A car's door lock has eight sliding tumblers in a 13.85 mm plug, which turns in a 14 mm bore. This is the tumbler for the key's uncut depth; a lock has two, so 200,000 a year. It slides in a slot that is 6.2 mm wide and 1.0 mm thick at its narrowest. The key passes through it: 8 mm high, 2.8 mm thick, centred on the axis. A spring 1.8 mm across, 4 mm to one side of the axis, pushes from a point 1.7 mm above the axis when the tumbler is flush. The spring's well is round, at least 2.1 mm wide, and open to the slot and to the plug's surface above. With the key in, both ends must be flush with the plug. Without it, the spring throws the tumbler up to 2.05 mm out into a channel of the sleeve, and only its end may leave the bore. A tool twisted in the lock with 1.5 N m loads each tumbler sideways with some 27 N. No lubrication.

Brass C260 slides dry on zinc and doesn't rust. At 0.8 mm thick it runs freely in the 1.0 mm slot, and a progressive die stamps it complete.

The body is 6 mm wide. Both ends are rounded to the plug's own radius, so they lie flush when the key is in. At full throw the window's top is 6.35 mm from the axis, just beyond the slot's mouth, so the 27 N shears the strips beside the window and not the full body. One strip alone, 1.3 x 0.8 mm, then sees about 26 MPa, which even soft C260 bears.

The window is 3.4 x 8.3 mm. Its lower edge lies 4.0 mm below the axis, exactly on the edge of an uncut 8 mm blade, and the spring holds it there. The upper edge has 0.3 mm to spare, so only one edge sets the height. The strips beside the window are 1.3 mm wide, more than the sheet's thickness, so they stamp cleanly.

A tab reaches 4.7 mm from the axis, over the spring. Its top is at 3 mm, so even at full throw its corner stays within the bore's 7 mm radius.

CAD program (CadQuery, mm):

```python
"""Wafer A."""

import cadquery as cq
from math import cos, radians, tan

SLOT_W = 3.4
KEY_H = 8
CUT_STEP = 0.5
BORE_D = 14
PLUG_PLAY = 0.15
WAFER_W = 6
WAFER_T = 0.8
TAB_X = 4.7
TAB_Y0 = 1.7
TAB_Y1 = 3
PLUG_D = BORE_D - PLUG_PLAY


def slope(angle):
    return tan(radians(angle))


def rounded(corners):
    """A sketch through corners (x, y, radius)."""
    points = [(x, y) for x, y, _ in corners]
    sketch = cq.Sketch().polygon(points + points[:1])
    for x, y, radius in corners:
        sketch = sketch.vertices(cq.selectors.NearestToPointSelector((x, y, 0))).fillet(radius).reset()
    return sketch


def wafer_corners():
    x, r, lean = WAFER_W / 2, PLUG_D / 2, 20
    apex = r / cos(radians(lean))
    y = apex - x * slope(lean)
    return [(0, -apex, r), (x, -y, 0.2), (x, TAB_Y0, 0.15), (TAB_X, TAB_Y0, 0.4), (TAB_X, TAB_Y1, 0.4), (x, TAB_Y1, 0.4), (x, y, 0.2), (0, apex, r), (-x, y, 0.2), (-x, -y, 0.2)]


def window_corners(cut):
    """The spring presses one edge of the window on the key's cut; the other edge clears the full blade."""
    y = "ABCD".index(cut) * CUT_STEP - KEY_H / 2
    return [(i * SLOT_W / 2, y + j * (KEY_H + 0.3), 0.3) for i, j in ((1, 0), (1, 1), (-1, 1), (-1, 0))]


def make_wafer(cut):
    """The four cuts, A to D, differ in the place of the window. A key holds the loaded wafers while the plug goes into the sleeve."""
    window = cq.Workplane("XY").placeSketch(rounded(window_corners(cut))).extrude(WAFER_T)
    return cq.Workplane("XY").placeSketch(rounded(wafer_corners())).extrude(WAFER_T).cut(window)


result = make_wafer('A')
```
